Between two mains clamps, one on each phase of a 480 V supply, goes an insulating piece that also closes the first clamp's open side. Datum, mm: x inward from the wire entry, y up from the board, z from the first clamp's open face toward the second.

- Clamps repeat every 11.5; the second clamp's housing takes 7.7 of that.
- Block profile: 24 long, 16.6 high, top front corner cut from (0, 12.25) to (4.75, 16.6).
- First housing: six-sided pegs, 1.95 across corners and 1.5 long, at (4, 11.2), (22.2, 13.6), (19, 2).
- Second housing: round holes, 1.75 wide, at the same places.
- The first clamp's spring and busbar stand 1.85 proud of the open face, within x 6.3 to 23.2 and y 0.6 to 10.1.
- Its lever, bore 2.7 at (11, 14.25), needs a bearing on this side.
- 300,000 a year, up to +50 °C.

The pitch leaves 11.5 - 7.7 = 3.8 mm, so that is the thickness. PA6 V0 insulates, resists flame and is tough enough for press-fitted pegs. Injection moulding forms all the features in one shot, drawn straight across the plate.

On the rear, a pocket 1.95 mm deep takes the proud part of spring and busbar and leaves 1.85 mm of solid plastic toward the next phase. A stub, 2.5 mm thick and 1.25 mm long, carries the lever's free side.

Round holes of 1.75 mm take the first housing's pegs, which crush in at their corners. The same six-sided pegs stand on the front for the next housing, so the whole block presses together.

Solid, 3.8 mm of plastic would sink and cool slowly. Two pockets from the front, beside and above the spring's room, thin it to 1.5 mm. They stay clear of pegs and spring, so the insulation behind the live metal isn't cut.

These two don't reach the foot under the busbar, nearly 12 mm long and 3 to 5 mm high: left 3.8 mm thick, it would sink and hold up the cooling. So it has two more pockets from the front, 1.95 mm deep, one on each side of the lower peg: x 13.5 to 17, y 1.2 to 3.3, and x 21 to 22.8, y 1.2 to 2.1. They leave 1.85 mm of plastic, as behind the spring.

The top front corner, round the peg at (4, 11.2), would also be 3.8 mm thick, with solid lumps some 3.5 mm across, and would hold up the cooling nearly as long. So it has three small pockets of the same depth from the front: x 1.2 to 2, y 10.3 to 11.6; x 3.6 to 4.9, y 13.2 to 14.2; and x 6 to 6.8, y 9.2 to 10.4. They stay about 1 mm clear of the peg, the other pockets and the spring's room.

The model, in FreeCAD:

```python
"""Mains spacer."""

import FreeCAD as App
import Part
from FreeCAD import Vector
from math import cos, radians, sin, tan

DRAFT = 0.5
PLAY = 0.2
EDGE_R = 0.5
K = 1.25
SLOT = 4.3
PIVOT = Vector(11, 14.25, 0)
LENGTH = 24
NECK = 4.4
PEGS = [(4, 11.2), (22.2, 13.6), (19, 2)]
EDGE = Vector(8.05, 6.3, 0)
BAND = 8
FOOT = 11.9
LOOP = 2.8
BARB = 2.2
PLATE_T = 1.5
SPACER_T = 3.8
POLE_H = 13.3
POLE_FACE = [(3.8, POLE_H), (0, 9.8), (0, 0)]
POLE_FLOOR, ROOF_PLAY = 0.6, 0.4  # the spring never touches the roof
CORINGS = [((1.2, 1.2), (3.8, 8)), ((6, 11.6), (14.3, 4))]  # of the thick mains walls
FOOT_CORINGS = [((13.5, 1.2), (3.5, 2.1)), ((21, 1.2), (1.8, 0.9))]  # beside the lower peg
CORNER_CORINGS = [((1.2, 10.3), (0.8, 1.3)), ((3.6, 13.2), (1.3, 1)), ((6, 9.2), (0.8, 1.2))]  # round the top front peg
WIRE_DIP = 12
PIVOT_D = 2
PIVOT_L = 1
BAR_T = 0.7
BAR_TIP = 0.6
BITE_ANGLE = 50
SPRING_SWING = 16
STACK_PEG_D, LEAD_IN = 1.4, 0.25
CRUSH = 0.2  # six-sided pegs are so much larger across their corners than their round holes


def sized(points):
    return [Vector(*p) * K for p in points]


def polar(radius, angle):
    return Vector(radius * cos(radians(angle)), radius * sin(radians(angle)), 0)


def turned(point, angle):
    return App.Rotation(Vector(0, 0, 1), angle).multVec(point)


def tapered(points, z, height):
    """A prism on a counterclockwise outline at z, drafted to shrink towards its far end."""
    inset = abs(height) * tan(radians(DRAFT))
    far = []
    for before, point, after in zip(points[-1:] + points[:-1], points, points[1:] + points[:1]):
        u, v = (point - before).normalize(), (after - point).normalize()
        far.append(point + (v - u) * (inset / u.cross(v).z))
    wires = []
    for outline, level in ((points, z), (far, z + height)):
        corners = [p + Vector(0, 0, level) for p in outline]
        wires.append(Part.makePolygon(corners + corners[:1]))
    return Part.makeLoft(wires, True, True)


def rounded_rectangle(at, size, grow, z):
    """Outline with its low corner at a place, grown by so much on all sides."""
    r = EDGE_R + grow
    x0, y0 = at[0] + EDGE_R, at[1] + EDGE_R
    x1, y1 = at[0] + size[0] - EDGE_R, at[1] + size[1] - EDGE_R
    arcs = [[Vector(x, y, z) + polar(r, start + turn) for turn in (0, 45, 90)]
            for x, y, start in ((x1, y0, -90), (x1, y1, 0), (x0, y1, 90), (x0, y0, 180))]
    edges = []
    for arc, after in zip(arcs, arcs[1:] + arcs[:1]):
        edges += [Part.Arc(*arc).toShape(), Part.makeLine(arc[2], after[0])]
    return Part.Wire(edges)


def from_edge(points):
    """Places in a pole, given from the spring's clamping edge with x along the wire."""
    return [EDGE + turned(p, -WIRE_DIP) for p in points]


def under_bar(x):
    return Vector(x, EDGE.y - (x - EDGE.x) * tan(radians(WIRE_DIP)), 0)


def spring_room():
    """The room for spring and busbar. Its front wall follows the leg's tip, and props it when the wire is pulled"""
    centre = Vector(FOOT, BAR_T + LOOP, 0)
    crown = centre + polar(LOOP, 90 + WIRE_DIP)
    swung = [centre - turned(polar(BARB + PLAY, BITE_ANGLE) + centre, angle) for angle in (SPRING_SWING, -1)]
    low, high, tongue, neck, crown = from_edge([*swung, Vector(-PLAY / 2 - BAR_TIP, 0, 0), Vector(NECK, 0, 0), crown])
    back, roof = crown.x + LOOP + PLAY / 2, crown.y + ROOF_PLAY
    outline = [low + (low - high) * ((POLE_FLOOR - low.y) / (low - high).y), Vector(neck.x, POLE_FLOOR, 0), neck, under_bar(back),
               Vector(back, roof, 0), Vector(EDGE.x + 1, roof, 0), tongue + Vector(0, 2 * BAR_T, 0), tongue, high]
    return tapered(outline, 0, pocket_depth())


def pocket_depth():
    return (BAND + PLAY - SLOT) / 2


def stacking_slab(rear, face):
    """A slice of a block with pegs on its face, and holes in its rear for the pegs of the slice before it."""
    outline = [Vector(LENGTH, 0, 0), Vector(LENGTH, POLE_H * K, 0), *sized(POLE_FACE)]
    slab = tapered(outline, face, rear - face)
    holes = [Part.makeCylinder(STACK_PEG_D * K / 2, face - rear - PLATE_T, Vector(*peg, rear)) for peg in PEGS]
    pegs = []
    for peg in PEGS:
        corners = [Vector(*peg, face) + polar((STACK_PEG_D * K + CRUSH) / 2, 60 * i) for i in range(6)]
        prism = Part.Face(Part.makePolygon(corners + corners[:1])).extrude(Vector(0, 0, PLATE_T))
        tip = [e for e in prism.Edges if e.CenterOfMass.z > face + PLATE_T - 0.01]
        pegs.append(prism.makeChamfer(LEAD_IN, tip))
    return slab.cut(holes).multiFuse(pegs)


def pivot_stub(z, way):
    """Each wall beside a lever has a stub of its pivot"""
    stub = Part.makeCylinder(PIVOT_D * K / 2, PIVOT_L * K, PIVOT + Vector(0, 0, z), Vector(0, 0, way))
    tip = max(stub.Edges, key=lambda e: way * e.CenterOfMass.z)
    return stub.makeChamfer(LEAD_IN, [tip])


def corings(z, depth):
    grow = depth * tan(radians(DRAFT))
    return [Part.makeLoft([rounded_rectangle(at, size, 0, z), rounded_rectangle(at, size, grow, z + depth)], True, True)
            for at, size in CORINGS]


def small_corings(face, depth):
    """Pockets from the face, square because most are too small for the corner radius of the others."""
    pockets = []
    for (x, y), (width, height) in FOOT_CORINGS + CORNER_CORINGS:
        outline = [Vector(x, y, 0), Vector(x + width, y, 0), Vector(x + width, y + height, 0), Vector(x, y + height, 0)]
        pockets.append(tapered(outline, face, -depth))
    return pockets


spacer = stacking_slab(0, SPACER_T)
spacer = spacer.cut([*corings(PLATE_T, SPACER_T - PLATE_T), *small_corings(SPACER_T, pocket_depth()), spring_room()])
spacer = spacer.fuse(pivot_stub(0, -1)).removeSplitter()

result = spacer
Part.show(result)
```
